In a vertical injection moulding machine, a key turns the plasticising screw, and this nut ties the screw to its drive spindle so that it can be drawn back up, with up to 70 kN if it sticks. Measured up from the spindle's lower end face, the spindle has an M45 x 1.5 thread from 0 to 8 mm and a 50 mm shoulder at 11 mm, and a split collar in the screw's groove, 38 mm across, lies between -6 and 0 mm. The nut must slide on over the 26 mm screw from its tip, turns with it both ways at up to 260 rpm between a fixed sleeve at -21 mm and a fixed cap at 12 mm, has to come off for service, and is needed 300 times a year.

The nut works as a cup: its floor lifts the split collar against the spindle's end, and its rim screws onto the spindle. A 38.2 mm pocket in the floor also keeps the two collar halves together.

The floor is 8 mm thick with a 27 mm hole, which passes the 26 mm screw. The collar bears on the ring between 27 and 38 mm, so the worst pull presses on it with 70,000 N / 562 mm² = 125 MPa, fair for C45.

The nut spans -14 to 9 mm. That leaves 7 mm to the sleeve below and 3 mm to the cap above, neither of which turns.

At 60 mm outside there is room for four slots, 6 mm wide and 3 mm deep, for a hook spanner. An M5 set screw in the side locks the thread, because the spindle also turns backwards. The nut is turned from bar and blackened.

CAD program (CadQuery, mm):

```python
"""Screw nut."""

import cadquery as cq

SCREW_D = 26
COLLAR_D = 38
COLLAR_T = 6
NUT_D, NUT_SLOT, NUT_SOCKET = 60, (6, 3), (45, 1.5, 0, 9)
NUT_LOCK = cq.Plane(origin=(0, 0, 4), xDir=(0, 0, 1), normal=(1, -1, 0))

(d, _, end, top), (width, depth), low = NUT_SOCKET, NUT_SLOT, -COLLAR_T - 8

# corners (diameter, z)
profile = [
    (SCREW_D + 1, low),
    (NUT_D - 2, low),
    (NUT_D, low + 1),
    (NUT_D, top - 1),
    (NUT_D - 2, top),
    (d + 1, top),
    (d, top - 0.5),
    (d, end),
    (d + 0.5, end),
    (d + 0.5, end - 3),
    (COLLAR_D + 0.2, end - 3),
    (COLLAR_D + 0.2, -COLLAR_T),
    (SCREW_D + 1, -COLLAR_T),
]
nut = (
    cq.Workplane("XZ")
    .polyline([(diameter / 2, z) for diameter, z in profile])
    .close()
    .revolve(360, (0, 0, 0), (0, 1, 0))
)

slots = (
    cq.Workplane("XY")
    .polarArray(NUT_D / 2, 0, 360, 4)
    .rect(2 * depth, width)
    .extrude(NUT_D / 2, both=True)
)
lock_hole = cq.Workplane(NUT_LOCK).circle(5 / 2).extrude(NUT_D)

result = nut.cut(slots).cut(lock_hole)
```
